This part joins the plastic socket of an above-knee prosthetic leg to the threaded connector that carries the knee. 300 are needed a year.

Datum: centre of the socket floor's underside; x forward, y to the inner side, z up.

- Connector: M36 x 1.5 male thread on the z axis, from z -11 to -1. Its flange lies at z -14.
- It must lock at any angle of turn, and release again for alignment.
- Tool access: a 10 mm hole from behind, parallel to x, at y 35, z -6.5.
- Four M5 screws come down through the floor on a 22 mm radius, at 20, 160, 235 and 305° from the front towards the inner side. They reach z -9.5.
- Room: a 52.3 mm round recess, and a pocket 21 mm wide out to y 42.5, below z -1.5.
- Load: 1,500 N down, and up to 230 N m of fore-and-aft bending.
- Sweat and fresh or salt water reach it.

The connector has to lock at any angle, so I make a split ring with a clamping lug. A 1.5 mm slit runs out through the lug, and one M5 screw closes it at y 35, where the tool hole points. The lug is 14 mm wide and stays 2 mm below the floor.

The ring is 52 mm across and 11 mm high. That leaves an 8 mm wall round the M36 thread, with 1.5 mm of metal on each side of the M5 holes. At 230 N m, tipping about the ring's rear edge, the worst screw pulls about 2.8 kN. The screws have 9.5 mm of thread, which 7075 aluminium holds well.

The outline, bore and screw holes are milled from above, then the lug is drilled across and slit. Radii of 3.2 mm where lug meets ring suit the cutter and ease the corner. Anodising protects it from sweat.

The part in build123d (millimetres):

```python
"""Socket anchor. The floor's underside, z 0 in the brief, is at z 13 here; x and y are the same."""

from collections import namedtuple
from build123d import *

Bore = namedtuple("Bore", "at along d depth pitch", defaults=(0,))
UP = Vector(0, 0, 1)
DOWN = Vector(0, 0, -1)
AHEAD = Vector(1, 0, 0)
ANCHOR_THREAD = (36, 1.5)  # M36 x 1.5 threaded connector
ANCHOR_D = 52
ANCHOR_Z = 2
ANCHOR_TOP = 13
ANCHOR_LUG = (14, 42, 11)  # width, reach, top
ANCHOR_SLIT, ANCHOR_CLAMP_Y, ANCHOR_CLAMP_Z = 1.5, 35, 6.5
ANCHOR_HOLES = [Bore(Vector(22, 0, ANCHOR_TOP).rotate(Axis.Z, a), DOWN, 5, 13, 0.8) for a in (20, 160, 235, 305)]
ANCHOR_CLAMP = [Bore((-ANCHOR_LUG[0] / 2, ANCHOR_CLAMP_Y, ANCHOR_CLAMP_Z), AHEAD, 5.5, ANCHOR_LUG[0] / 2), Bore((ANCHOR_LUG[0] / 2, ANCHOR_CLAMP_Y, ANCHOR_CLAMP_Z), -AHEAD, 5, 8, 0.8)]


def span(x, y, z):
    """A block between these limits."""
    return Solid.make_box(abs(x[1] - x[0]), abs(y[1] - y[0]), abs(z[1] - z[0]), Plane((min(x), min(y), min(z))))


def about(width):
    return -width / 2, width / 2


def peg(d, at, along, length):
    return Solid.make_cylinder(d / 2, length, Plane(Vector(at), z_dir=along))


def drill(*bores):
    for at, along, d, depth, pitch in bores:
        add(peg(d, at, along, depth), mode=Mode.SUBTRACT)
        if pitch:
            add(peg(d - pitch, at, along, depth + 3 * pitch), mode=Mode.SUBTRACT)


wide, reach, high = ANCHOR_LUG
with BuildPart() as part:
    with BuildSketch(Plane.XY.offset(ANCHOR_Z)) as plan:
        Circle(ANCHOR_D / 2)
        Rectangle(wide, reach, align=(Align.CENTER, Align.MIN))
        fillet(plan.vertices().filter_by(lambda v: 1 < v.Y < reach - 1), 3.2)
    extrude(amount=high - ANCHOR_Z)
    add(peg(ANCHOR_D, (0, 0, high), UP, ANCHOR_TOP - high))
    add(span(about(ANCHOR_SLIT), (0, reach), (0, ANCHOR_TOP)), mode=Mode.SUBTRACT)
    drill(Bore((0, 0, 0), UP, ANCHOR_THREAD[0], ANCHOR_TOP), *ANCHOR_HOLES, *ANCHOR_CLAMP)

result = part.part
```
